The rear landing leg of a 15 kg drone screws into a round socket under a cross bulkhead. The bulkhead is thin and cannot resist the leg being dragged fore and aft. This part braces the socket in that direction.

Measure x forward from the bulkhead's middle plane and z up from the fuselage axis, on the centre line.

- Bulkhead: 3 mm thick, with an upright slot 20.2 × 3.2 mm centred at z = −52.
- Socket: 32 mm diameter, centred at x = 0, top at z = −66. Its top has a fore-and-aft slot 3.2 wide and 14 deep.
- Belly skin: outside at z = −97 by the bulkhead and −102 at x = 80; 1 mm thick, available for bonding.
- Load: 50 N fore and aft at the foot, 192 mm below the middle of the socket's slot, so about 10 N·m.
- Dry, −10 to 45 °C. 150 a year.

A 10 N·m couple is easy to carry if it is spread along the belly, so I make a flat gusset standing on the centre line. Cut from 3 mm birch ply by laser, it fits the socket's slot and the bulkhead's slot directly.

It runs 80 mm forward. Its edge is bonded to the belly from x = 16, clear of the socket, to x = 80, so the middle of the bond is 48 mm from the bulkhead. Over that lever the couple becomes a force of 50 × 192 / 48 = 200 N, which the bonded edge spreads into the skin. On 64 × 3 mm of glue that is about 1 MPa, which is low. The 1 mm skin, loaded square to its face, is the weaker side, so a bonded sample must take the 50 N at the foot before the first batch. The top edge falls from z = −40 at the bulkhead to about 8 mm above the belly at the toe, because the bending fades towards that end.

A 20 mm tab locks it into the bulkhead. The lower rear corner is cut away 16.1 mm forward and up to z = −80, so the socket passes and its slot takes the ply for the full 14 mm. The glue there resists the socket's rocking.

The part in CadQuery (millimetres):

```python
"""Keel. Holds the rear leg's socket fore and aft. Drawn flat: x counts forward from the bulkhead's middle plane, y is the brief's z (up from the fuselage axis), and z runs through the ply."""

import math
import cadquery as cq

GLUE = 0.12  # glue line between a skin and what it covers
PLY = 3
TAB, TAB_PLAY = 20, 0.2
HULL_WALL = 1
HULL = (  # x, half width, height above and depth below the chord plane, size of the blend into the wing
    (-920, 17, 21, 16, 1),
    (-862, 36, 44, 34, 1),
    (-820, 52, 64, 51, 1),
    (-680, 70, 84, 73, 1),
    (-500, 89, 99, 92, 4),
    (-300, 116, 108, 105, 78),
    (-50, 145, 124, 111, 90),
    (200, 158, 131, 100, 90),
    (410, 136, 124, 78, 95),
    (680, 110, 108, 62, 25),
)
MID_X = -440
TAIL_LEG_Z = -102  # third leg, which keeps the pusher off the ground
SOCKET_D, SOCKET_H, SOCKET_SLOT = 32, 36, 14
KEEL_L = 80
KEEL_TAB_Z = -52


def faired(rows, x):
    """A table's values at x, on curves that pass through its rows and never overshoot them."""
    k = min(max(sum(row[0] < x for row in rows) - 1, 0), len(rows) - 2)
    step = rows[k + 1][0] - rows[k][0]
    t, values = min(max((x - rows[k][0]) / step, 0), 1), []
    for i in range(1, len(rows[0])):
        rate = [(rows[j + 1][i] - rows[j][i]) / (rows[j + 1][0] - rows[j][0]) for j in (max(k - 1, 0), k, min(k + 1, len(rows) - 2))]
        p, q = (2 * a * b / (a + b) if a * b > 0 else 0 for a, b in zip(rate, rate[1:]))
        values.append((1 - t) ** 2 * ((1 + 2 * t) * rows[k][i] + t * step * p) + t * t * ((3 - 2 * t) * rows[k + 1][i] + (t - 1) * step * q))
    return values


def crossing(f, inside, outside):
    """Where f rises through 0 between two places."""
    for _ in range(26):
        middle = (inside + outside) / 2
        inside, outside = (middle, outside) if f(middle) < 0 else (inside, middle)
    return inside


def hull_measure(x, y, depth):
    """Below 0 inside the lower half of the fuselage behind the wing: elliptic sections."""
    half, _, below, _ = faired(HULL, x)
    return (math.hypot(y / half, depth / below) - 1) * half


def belly(x, y, inset):
    """The height at which the fuselage's underside is inset away."""

    def clear(depth):
        m = hull_measure(x, y, depth)
        rise = math.hypot(hull_measure(x + 0.01, y, depth) - m, hull_measure(x, y + 0.01, depth) - m, hull_measure(x, y, depth + 0.01) - m) / 0.01
        return m + inset * rise

    return -crossing(clear, 0, 200)


top, toe = KEEL_TAB_Z + TAB / 2 + 2, belly(MID_X + KEEL_L, 0, 8)
socket_side = (SOCKET_D + TAB_PLAY) / 2
socket_top = TAIL_LEG_Z + SOCKET_H - SOCKET_SLOT

# lower edge, a glue line clear of the skin on both faces of the ply
places = [socket_side + (KEEL_L - socket_side) * k / 8 for k in range(9)]
lower_edge = [(x, belly(MID_X + x, PLY / 2, HULL_WALL + GLUE)) for x in places]

half_keel = (
    cq.Workplane("XY")
    .moveTo(*lower_edge[0])
    .spline(lower_edge[1:], includeCurrent=True)
    .lineTo(KEEL_L, toe)
    .lineTo(10, top)
    .lineTo(PLY / 2, top)
    .lineTo(PLY / 2, KEEL_TAB_Z + TAB / 2)
    .lineTo(-PLY / 2, KEEL_TAB_Z + TAB / 2)
    .lineTo(-PLY / 2, KEEL_TAB_Z - TAB / 2)
    .lineTo(PLY / 2, KEEL_TAB_Z - TAB / 2)
    .lineTo(PLY / 2, socket_top)
    .lineTo(socket_side, socket_top)
    .close()
    .extrude(PLY / 2)
)

result = half_keel.mirror("XY", union=True)
```
